- Floor for electronics between the two main frames of a drone.
- Datum: x aft from the front spar, y from the centre plane.
- Frames: inner faces at y ±35.
- Supports: four cross bars, 10 wide, at x -160, -26, 145 and 232, each with M3 threads in its top at y ±19.
- Circuit board: centred at x -93, on standoffs with M3 threads at ±47 along x and ±27 across.
- Speed controller: centred at x 190, with M3 threads in its base 22.5 either side along x; it is screwed from below.
- A cable drops through at x 40, y 0, to the camera.
- Load: 0.2 kg of electronics, 10 g in a hard landing.
- Dry and inside the body. 40 a year.

The load is light: 0.2 kg at 10 g is 20 N, and the bars are never more than 171 mm apart. Plywood 3 mm thick carries that, insulates the board's underside and is cut by laser in one pass, holes included.

The tray is 408 x 68 mm, from x -168 to 240, which leaves 1 mm to each frame and covers all four bars. Fourteen 3.4 mm holes take the M3 screws: eight into the bars, four for the standoffs and two for the speed controller.

Two windows of 76 x 36 save weight. The one at x 60 also lets the camera's cable down. Beside the other, under the board, two strips 16 mm wide remain. With 20 N in the middle of that 134 mm bay they see 670/48 = 14 MPa, which plywood stands.

CAD program (CadQuery, mm):

```python
"""Centre tray."""

import cadquery as cq

SIDES = (-1, 1)
CLEAR = {2: 2.4, 3: 3.4, 4: 4.5, 5: 5.5}  # ISO 273 clearance holes
CAMERA_X = 60
FRAME_Y = 35
TRAY_T = 3
CROSS_BAR_X = (-160, -26, 145, 232)
CROSS_BAR_SCREW = 19
CENTRE_TRAY_X = (-168, 240)
SMALL_ESC = (55, 26, 11)
REAR_ESC_X = 190
WING_BOARD_X = -93
WING_HOLES = [(x, y) for x in (-47, 47) for y in (-27, 27)]


def unit_feet(size, x=0, y=0, turned=False):
    """The two tapped holes in the base of an electronic unit."""
    reach = size[0] / 2 - 5
    return [(x, y + k * reach) if turned else (x + k * reach, y) for k in SIDES]


def shifted(points, x, y=0):
    return [(x + u, y + v) for u, v in points]


CENTRE_TRAY_SCREWS = [(x, s * CROSS_BAR_SCREW) for x in CROSS_BAR_X for s in SIDES]

windows = (
    cq.Workplane("XY")
    .pushPoints([(WING_BOARD_X, 0), (CAMERA_X, 0)])
    .rect(76, 36)
    .extrude(-TRAY_T)
    .edges("|Z")
    .fillet(8)
)

tray = (
    cq.Workplane("XY")
    .center(sum(CENTRE_TRAY_X) / 2, 0)
    .rect(CENTRE_TRAY_X[1] - CENTRE_TRAY_X[0], 2 * FRAME_Y - 2)
    .extrude(-TRAY_T)
    .edges("|Z")
    .fillet(4)
    .cut(windows)
    .faces(">Z")
    .workplane(origin=(0, 0, 0))
    .pushPoints(CENTRE_TRAY_SCREWS + shifted(WING_HOLES, WING_BOARD_X) + unit_feet(SMALL_ESC, REAR_ESC_X))
    .hole(CLEAR[3])
)

result = tray
```
